This piece joins the last rib of a robot's flexible spine to the rigid drive module beyond it. Take x = 0 midway between the two, with x toward the module. The rib's end face is at x = -1.15 mm; behind it lies a T pocket 17 mm wide from x = -8 to -4 mm, with a 10 mm mouth, both cut right through the rib, which is 10 mm thick. The module's face is at x = 2 mm. There a recess 10 mm deep can be shaped to suit, up to x = 20 mm, and is closed by a screwed plate; the plate's 4 mm inserts stand at x = 14 mm, y = ±14 mm. The joint must yaw 4.5 degrees, give in pitch and twist, and spring back. It carries 32 N of pull and up to 47 N of push from a steering rope 44 mm to one side. The module must come off without cutting or unbonding anything. Ten are needed a year, from a shop that can't print elastomers.

The joint has to bend every way and return, so it is one piece of elastomer, routed from 10 mm TPU sheet. That thickness fills the module's recess from floor to cover plate.

Both ends hold by form in the plane of the sheet. Up and down, the cover plate and the floor hold the module's end, but the rib's pocket is open, so that head is set in it with two-part polyurethane adhesive: 20 N on about 270 mm² is 0.07 MPa. This bond stays whole when the module comes off. Toward the rib is a 17 x 4 mm head on a 9 mm stem, which has 0.5 mm free on each side in the mouth. Toward the module a 10 mm neck ends in a head 20 mm wide and 6 mm long, which stops at x = 20 mm. That head bears on 2 x 5 x 10 = 100 mm², so 32 N of pull is only 0.3 MPa. It leaves 2 mm to each insert. With the cover plate off, the head lifts straight out, so nothing needs to be unbonded.

Between the two lies a shoulder 30 mm wide and 1.8 mm thick, starting at the rib's face. It leaves 1.35 mm to the module. The inside corners are rounded to 1.3 mm for the cutter.

The part in CadQuery (millimetres):

```python
"""Backbone tab."""

import math
import cadquery as cq

PITCH = 25
HALF_WIDTH = 60
SPINE_T = 10
TIP_W = 15
FLANK = 4  # degrees; each side of the rib leans back so much toward its tips
CORNER_R = 1.3  # the part is routed from sheet, since the printer takes no TPU, so its inside corners are round
NECK_W = 10
STEM_W, STEM_L, KEY_W, KEY_T = 9, 8, 17, 4
TAB_L, TAB_HEAD_W, TAB_HEAD_L, TAB_SHOULDER_W, TAB_SHOULDER_L = 20, 20, 6, 30, 1.8
TOP = SPINE_T / 2


def flank(y):
    """Half the length of a section at y from the centre line."""
    return TIP_W / 2 + (HALF_WIDTH - max(abs(y), NECK_W / 2)) * math.tan(math.radians(FLANK))


NECK_L = PITCH - 2 * flank(0)

face, shoulder, head = -NECK_L / 2, TAB_SHOULDER_L - NECK_L / 2, TAB_L - TAB_HEAD_L

side = [
    (-STEM_L / 2 - KEY_T, KEY_W / 2),
    (-STEM_L / 2, KEY_W / 2),
    (-STEM_L / 2, STEM_W / 2),
    (face, STEM_W / 2),
    (face, TAB_SHOULDER_W / 2),
    (shoulder, TAB_SHOULDER_W / 2),
    (shoulder, NECK_W / 2),
    (head, NECK_W / 2),
    (head, TAB_HEAD_W / 2),
    (TAB_L, TAB_HEAD_W / 2),
]

# The outer corners of the shoulder and the head stay sharp
tab = (
    cq.Workplane("XY")
    .polyline(side + [(x, -y) for x, y in reversed(side)])
    .close()
    .extrude(TOP, both=True)
    .edges("|Z")
    .filter(lambda e: abs(e.Center().y) < TAB_HEAD_W / 2 - 1)
    .fillet(CORNER_R)
)

result = tab
```
